Two parallel members form the backbone of a robot's bag gripper, 290 mm apart, and we need 1,200 a year. Along each one, from the tool's axis, an adapter plate bolts on top with M8 at 100 mm either way; underneath, a guideway rail lies from 405 mm behind to 55 mm ahead with M6 screws every 60 mm, and a deck plate, which ends 405 mm ahead, takes M8 at 145 and 325 mm. Valve and connection boxes hang on the outer sides, an angle bracket 114 mm behind ties each inner side to the adapter, and hirers shift units along to suit other bags. The carriages, one on each rail and 5 mm behind the axis, carry a 25 kg bag centred 235 mm ahead and 62 mm to one side, which a cylinder on the deck, midway between the members, presses down with 480 N.

Units that hirers can shift need fixings anywhere along the length, which drilled holes can't give. I take a slotted aluminium profile, 40 x 80 mm, with six 8 mm slots: one on top for the adapter, one underneath for rail and deck, and two in each flank for boxes and bracket. Nuts slide in from the ends.

The 80 mm side stands upright, where it is stiffest against the bag's weight. The load is modest: bag and press bring (245 + 480) N x 0.24 m = 174 N m to the carriages. The bag lies 62 mm off the middle, so the nearer beam takes 207/290 of its weight and half the press's force: (175 + 240) N x 0.24 m = 100 N m.

The length is 810 mm, exactly from the rail's rear end to the deck's front edge, so neither hangs free. Extruded 6063-T6 comes with the slots and hollow chambers formed, so the only work is to saw it, break the edges of both cuts on a mill, and anodise it.

The part in FreeCAD (millimetres):

```python
"""Gripper beam, drawn on end: Z runs back along it from the tool's axis, and Y points up."""

import math
import FreeCAD as App
import Part
from FreeCAD import Vector

EDGE_BREAK = 0.3
GRIP_BEAM_L = 810


def polar(r, angle):
    return r * math.cos(math.radians(angle)), r * math.sin(math.radians(angle))


def beam_section():
    """Outline and hollows of the 40 x 80 profile, with six 8 mm slots."""
    flank = [(5, 12.5), (10, 7), (10, 4), (4.1, 4), (4.1, EDGE_BREAK), (4.1 + EDGE_BREAK, 0)]
    slot = [(-u, v) for u, v in flank[::-1]] + flank
    outline = []
    for (c, s), half, depth, slots in (((1, 0), 20, 40, [0]), ((0, 1), 40, 20, [-20, 20]), ((-1, 0), 20, 40, [0]), ((0, -1), 40, 20, [-20, 20])):
        side = [(2 - half, 0), *[(m + u, v) for m in slots for u, v in slot], (half - 2, 0)]
        outline += [(u * c - (v - depth) * s, u * s + (v - depth) * c) for u, v in side]
    cores = [[(polar(3.4, 30 * k)[0], y + polar(3.4, 30 * k)[1]) for k in range(12)] for y in (-20, 20)]
    return outline, [*cores, [(-17, -7), (-10, -7), (-4, -13), (4, -13), (10, -7), (17, -7), (17, 7), (10, 7), (4, 13), (-4, 13), (-10, 7), (-17, 7)]]


def prism(points):
    """Closed polygon extruded over the beam's length, centred on Z = 0."""
    corners = [Vector(x, y, -GRIP_BEAM_L / 2) for x, y in points]
    face = Part.Face(Part.makePolygon(corners + corners[:1]))
    return face.extrude(Vector(0, 0, GRIP_BEAM_L))


outline, hollows = beam_section()
beam = prism(outline)
for hollow in hollows:
    beam = beam.cut(prism(hollow))

result = beam
Part.show(result)
```
